Two bars carry the lower tray of a hospital cart. Design the bar.

- It spans between two steel frame sides whose inner faces are 570 mm apart, and becomes part of that welded, coated frame.
- Datum: mid-length, at the top of the frame sides. The tray's flat underside rests at this level.
- The frame sides are 80 mm deep. Nothing else stands below the tray within 30 mm of the bar.
- The tray is held by two M4 screws from above, 210 mm each way from mid-length.
- Worst load: all 200 kg of goods on this tray, so 980 N spread along each bar.
- Sag under that load: no more than 2 mm.

Yearly need: 600.

Spread over 570 mm, 980 N gives a bending moment of 980 × 570 / 8 = 70 N m. Square steel tube of 20 × 20 × 2 mm has a section modulus of about 690 mm³, so the stress is 101 MPa against 235. The sag works out at 1.6 mm, within the 2 mm allowed.

I use S235 because the bar is welded into a steel frame and coated with it. The tube is sawn square to 570 mm and butts against both frame sides, with its top flush with theirs.

The two M4 threads are tapped straight into the upper wall. In 2 mm of steel they get nearly three turns. That is enough here, since the screws only keep the tray in place and the goods press it down. No nuts or brackets are needed.

The model, in CadQuery:

```python
"""Cart stringer. The tube runs along z, and y is up. The origin is at mid-length on the tube's axis, 10 mm below the top of the frame sides."""

import cadquery as cq

CART_SIDE = 650
TUBE_WALL = 2
APRON = (40, 80)
CART_INSIDE = CART_SIDE - 2 * APRON[0]
SLAT, SLAT_Y = (20, 20), (-210, -70, 70, 210)  # under the trays

length = CART_INSIDE

bore = (
    cq.Workplane("XY")
    .box(SLAT[0] - 2 * TUBE_WALL, SLAT[1] - 2 * TUBE_WALL, length)
    .edges("|Z")
    .fillet(TUBE_WALL)
)

taps = (
    cq.Workplane("XZ", origin=(0, SLAT[1] / 2, 0))
    .pushPoints([(0, SLAT_Y[0]), (0, SLAT_Y[-1])])
    .circle(2)
    .extrude(TUBE_WALL)
)

result = (
    cq.Workplane("XY")
    .box(*SLAT, length)
    .edges("|Z")
    .fillet(2 * TUBE_WALL)
    .cut(bore)
    .cut(taps)
)
```
